- Covers the place where the power lead enters a servo motor, and anchors the lead.
- Datum: front edge of its seat on the housing; distances run back and to each side.
- Housing: flat 26 wide, M2.5 threads 6.5 and 24 back at ±8, for screws 10 long. The wall there is 4.6 thick, and the threads go through it into the motor, so thread locker seals the screws.
- Gasket: 1 thick, to be squeezed to 0.8, with 4.4 holes round the screws.
- Lead: 6 across, leaving forward, axis 5 above the housing. Its grommet has a nose of radius 4.3 and a head 12.4 wide and 4.5 long, hollowed to radius 4 round each front screw, to be held against pull and push of 30 N.
- Inside: an earth screw 15.5 back, 3.6 high; wires up to 7 high; a plug 9.6 wide, 24.1 back and 0.3 proud, which mustn't work loose.
- Height available: 20.
- Washing down, IP65; 30,000 yearly.
- The wires carry 200 V, so a metal cover must be earthed to the housing, through bare joint faces and its screws.

A small thin-walled hood with columns inside is a die casting in A380, tumbled and painted, with every hole cast so that nothing is machined. The feet and the screw seats are masked from the paint, so that they and the screws earth the hood to the housing.

It is 30 long, 22 wide and rises 12 above the housing, with 1.5 walls and a hipped roof. Four feet, 4.2 across, go through the gasket's holes and stand on the metal. They set the squeeze at 0.8, provided that the screws are turned to no more than 0.4 N m. That is some 800 N each, or 130 MPa on a foot's 6.2 mm2, and A380 yields at about 160.

Columns 7.6 across carry the screw seats 6.8 above the housing. A 10 mm screw then has 3.2 of thread, which is short, but the wall allows little more.

The front wall has an arch of radius 4.05, which squeezes the grommet's nose by 0.25. The wall stops its head against a pull, and the front columns against a push. The rear columns overlap the plug's shoulders by 0.6 and stand 0.5 above them, so it can't back out.

CAD program (build123d, mm):

```python
"""Power outlet. x = 0 is its front edge, and back is -x; z = 0 is its underside on the squeezed gasket, 0.8 above the housing.
Among the constants, deck, seat, eaves and top count from the motor's underside, 80 below the housing's flat; front and port_x count from the motor's flange."""

from math import cos, radians, sin, tan
from build123d import *

frame = 80
draft, core_draft = 1, 3
power_port_x = -98.1
power_port = (6, 10.4)
hood_wide, hood_top_wide = 22, 12
hood_wall, hood_foot, hood_column = 1.5, 4.2, 7.6  # the feet stand on the metal, and so set the gasket's squeeze to 20%
hood_eaves, hood_top = 88, 92
hood_screw_y, hood_screw_hole, hood_notch = 8, 3, 5.4
gasket_fitted = 0.8
collar_wall = 0.8
power_window, lip_span = (power_port[0] - 2 * collar_wall, 10), 8.4  # the power gasket's collar is two lips, on the port's long sides
power_hood = dict(front=-74, long=30, ridge=20.5, deck=frame, seat=86.8, screws=(6.5, 24), lead_y=0, skew=0, port_x=power_port_x, port=power_port, window=power_window, collar_span=lip_span, head_wide=12.4)
lead_high = 4.2
grommet_radius = 4.3
grommet_squeeze = 0.25


def slope(high, degrees):
    return high * tan(radians(degrees))


def polar(radius, degrees):
    return radius * cos(radians(degrees)), radius * sin(radians(degrees))


def circles(z, places, d):
    with BuildSketch(Plane.XY.offset(z)) as holes:
        with Locations(*places):
            Circle(d / 2)
    return holes.sketch


def hips(base, inset):
    """An outlet's section across the motor."""
    eaves, top, half = hood_eaves - base - inset / 2, hood_top - base - inset, hood_wide / 2 - inset
    with BuildSketch(Plane.YZ) as gable:
        Polygon((-half, 0), (half, 0), (half, eaves), (hood_top_wide / 2 - inset / 2, top), (inset / 2 - hood_top_wide / 2, top), (-half, eaves), align=None)
    return gable.sketch


def hood_form(long, ridge, base, inset):
    """An outlet's hipped shape, from its front wall at x = 0 backward; with inset, the room inside it."""
    eaves, top = hood_eaves - base - inset / 2, hood_top - base - inset
    with BuildPart() as form:
        with BuildSketch():
            with Locations((-long / 2, 0)):
                RectangleRounded(long - 2 * inset, hood_wide - 2 * inset, 0.5 if inset else 0.9)
        extrude(amount=top, taper=draft)
        extrude(hips(base, inset), amount=-long, mode=Mode.INTERSECT)
        with BuildSketch(Plane.XZ):
            Polygon((0, 0), (0, top), (inset / 4 - ridge, top), (inset - long, eaves - inset / 4), (inset - long, 0), align=None)
        extrude(amount=hood_wide, both=True, mode=Mode.INTERSECT)
    return form.part


def lead_plane(lead_y, skew, z=0):
    """Square to a lead, at the middle of the outlet's front wall."""
    return Plane(origin=(-hood_wall / 2, lead_y, z), x_dir=(*polar(1, skew + 90), 0), z_dir=(*polar(1, skew), 0))


def arch(radius, lead_y, skew, lean=0):
    """The section of a grommet's nose."""
    foot = radius + slope(lead_high, lean)
    with BuildSketch(lead_plane(lead_y, skew)) as shape:
        with BuildLine():
            Polyline((-radius, lead_high), (-foot, 0), (foot, 0), (radius, lead_high))
            ThreePointArc((radius, lead_high), (0, lead_high + radius), (-radius, lead_high))
        make_face()
    return shape.sketch


def notches(z, screws, wide):
    with BuildSketch(Plane.XY.offset(z)) as shape:
        with Locations(*[(-back, way * (hood_screw_y + 4)) for back in screws for way in (1, -1)]):
            SlotCenterToCenter(8, wide, rotation=90)
    return shape.sketch


def outlet_skin(long, ridge, deck, seat, screws, **hood):
    base = deck + gasket_fitted
    with BuildPart() as skin:
        add(hood_form(long, ridge, base, 0))
        extrude(notches(seat - base, screws, hood_notch), amount=8, taper=-draft, mode=Mode.SUBTRACT)
    return skin.part


def make_outlet(long, ridge, deck, seat, screws, lead_y, skew, **hood):
    base = deck + gasket_fitted
    places = [(-back, way * hood_screw_y) for back in screws for way in (1, -1)]
    with BuildPart() as room:
        add(hood_form(long, ridge, base, hood_wall))
        extrude(notches(0, screws, hood_column), amount=hood_top - base, taper=-draft, mode=Mode.SUBTRACT)
        if long - screws[-1] < hood_column:  # the last columns run on into the rear wall
            with BuildSketch():
                with Locations(*[(-screws[-1], way * (hood_screw_y + 4)) for way in (1, -1)]):
                    Rectangle(hood_column, 8 + hood_column, align=(Align.MAX, Align.CENTER))
            extrude(amount=hood_top - base, taper=-draft, mode=Mode.SUBTRACT)
    with BuildPart() as hood:
        add(outlet_skin(long, ridge, deck, seat, screws))
        add(room.part, mode=Mode.SUBTRACT)
        extrude(circles(0, places, hood_foot), amount=-gasket_fitted, taper=core_draft)
        extrude(circles(-gasket_fitted, places, hood_screw_hole), amount=seat - deck, taper=draft, mode=Mode.SUBTRACT)
        with BuildPart(mode=Mode.SUBTRACT):
            extrude(arch(grommet_radius - grommet_squeeze, lead_y, skew, draft), amount=6, both=True)
            with Locations((-hood_wall - 0.3, 0, 0)):
                Box(5, hood_wide, 30, align=(Align.MIN, Align.CENTER, Align.CENTER), mode=Mode.INTERSECT)
    return hood.part


result = make_outlet(**power_hood)
```
